A sampling needle is pressed with 95 N into a soft insert, and solvent at 1200 bar passes through to a capillary below. This part holds the insert. Heights are from the top of an 8 mm deck with an 8 mm hole; an M3 set screw reaches the hole from the front at -4 mm. A 1/16 inch capillary comes from below with a 10-32 coned fitting, whose port is 12 mm deep. The insert is 4.42 mm across with a nose of 2.24 mm, 0.7 mm long, standing on a floor at 6 mm; its top is at 10 mm. A cap threaded M8 × 0.75 covers 5.5 to 11.5 mm and holds it down. A plastic sleeve of 10.2 mm bore surrounds the part up to 4 mm, sealed by an O-ring 7.5 × 1.5 mm at 2 mm. A technician must be able to lift it out. 1,500 a year.

Solvent at 1200 bar calls for 316 stainless, and the shape is turned, with the port's cone lapped. The shank is 7.97 mm, so it lifts out of the deck, and a Ø10 collar bears the needle's 95 N. The pocket is 4.4 mm with a 2.2 mm recess at its floor, so the insert is a press fit from nose to rim and the steel backs its bore. The recess is only 0.6 mm deep: the 0.7 mm nose touches first, and the cap's force goes into that seal. A 0.5 mm passage joins it to the port. The O-ring's groove is 7.8 mm at its root, which squeezes the cord by about a fifth. Two flats 7 mm apart below the deck take a spanner, and a third, in front, the set screw, whose burr then can't jam the shank.

The model, in CadQuery:

```python
"""Needle seat. The deck's top, from which the brief gives heights, is at z = 72; the front looks along -y."""

import math
import cadquery as cq

SEAT_DECK_Z, SEAT_DECK_T = 64, 8
SEAT_DECK_TOP = SEAT_DECK_Z + SEAT_DECK_T
SEAT_TOP = 83.5
DECK_LEVEL = SEAT_DECK_Z + SEAT_DECK_T / 2
PORT_D, PORT_THREAD, PORT_DRILL, PORT_DEPTH, PORT_TUBE, PORT_L = 4.83, 6.2, 4.05, 7.5, 1.6, 12  # 10-32 UNF port for 1/16 inch tube
PORT_TAPER = 40  # the cone in which a ferrule grips its tube; step-drilled and lapped, for want of a form reamer
PORT_SLOPE = 2 * math.tan(math.radians(PORT_TAPER / 2))
PASSAGE_D = 0.5


def turned(*profile, z=0):
    """Revolves corners given as diameter and height about z."""
    return (
        cq.Workplane("XZ", origin=(0, 0, z))
        .polyline([(d / 2, h) for d, h in profile])
        .close()
        .revolve(360, (0, 0), (0, 1))
    )


SEAT_SHANK = 8
INSERT_D = 4.4
INSERT_L = 4
NOSE_D = 2.2
NOSE_H = 0.6
CAP_L = 6
CAP_T = 1.5
CAP_THREAD = 8
CAP_RUNOUT = 1.2
SEAT_BOTTOM = SEAT_DECK_Z - 3.5
SEAT_BODY = 10
CAP_Z, CAP_FLOOR = SEAT_TOP - CAP_L, SEAT_TOP - CAP_T
INSERT_Z, COLLAR_TOP, SEAT_END, SEAT_THREAD = CAP_FLOOR - INSERT_L, CAP_Z - CAP_RUNOUT, CAP_FLOOR - 0.2, (CAP_Z, CAP_FLOOR - CAP_RUNOUT)
SEAT_RING_Z = SEAT_DECK_TOP + 2
SEAT_GROOVES = [(7.8, SEAT_RING_Z - 1, SEAT_RING_Z + 1), (6.8, COLLAR_TOP, CAP_Z)]  # for the O-ring, and behind the thread
SEAT_FLATS, SEAT_FLAT_H, SCREW_FLAT_H = 7, 3.5, 5  # two for a spanner under the deck, and one for the set screw
SEAT_FOOT = [(SEAT_SHANK - 1, SEAT_BOTTOM), (SEAT_SHANK - 0.03, SEAT_BOTTOM + 0.8), (SEAT_SHANK - 0.03, SEAT_DECK_TOP), (SEAT_BODY, SEAT_DECK_TOP)]
SEAT_HEAD = [(7, SEAT_END), (7, SEAT_THREAD[1]), (CAP_THREAD, SEAT_THREAD[1] - 0.5), (CAP_THREAD, COLLAR_TOP), (SEAT_BODY, COLLAR_TOP)]
SEAT_POCKET = [(INSERT_D, SEAT_END), (INSERT_D, INSERT_Z + NOSE_H), (NOSE_D, INSERT_Z + NOSE_H), (NOSE_D, INSERT_Z)]
SEAT_PASSAGE = INSERT_Z - SEAT_BOTTOM

seat = turned((0, SEAT_BOTTOM), *SEAT_FOOT, *SEAT_HEAD[::-1], *SEAT_POCKET, (0, INSERT_Z))

for d, low, high in SEAT_GROOVES:
    seat = seat.cut(
        cq.Workplane("XY", origin=(0, 0, low))
        .circle((SEAT_BODY + 1) / 2)
        .circle(d / 2)
        .extrude(high - low)
    )

flats = [(0, side * (SEAT_FLATS + SEAT_SHANK) / 2) for side in (-1, 1)]
seat = seat.cut(
    cq.Workplane("XY", origin=(0, 0, SEAT_BOTTOM))
    .pushPoints(flats)
    .rect(SEAT_SHANK, SEAT_SHANK)
    .extrude(SEAT_FLAT_H)
)
seat = seat.cut(
    cq.Workplane("XY", origin=(0, 0, DECK_LEVEL - SCREW_FLAT_H / 2))
    .pushPoints(flats[:1])
    .rect(SEAT_SHANK, SEAT_SHANK)
    .extrude(SCREW_FLAT_H)
)

# A high-pressure port: thread, cone, the pilot on whose flat floor the tube ends, and the passage from there to the insert
seat = seat.cut(
    turned(
        (0, -0.5),
        (PORT_D, -0.5),
        (PORT_D, PORT_THREAD),
        (PORT_DRILL, PORT_THREAD),
        (PORT_DRILL, PORT_DEPTH),
        (PORT_TUBE, PORT_DEPTH + (PORT_DRILL - PORT_TUBE) / PORT_SLOPE),
        (PORT_TUBE, PORT_L),
        (PASSAGE_D, PORT_L),
        (PASSAGE_D, SEAT_PASSAGE),
        (0, SEAT_PASSAGE),
        z=SEAT_BOTTOM,
    )
)

result = seat
```
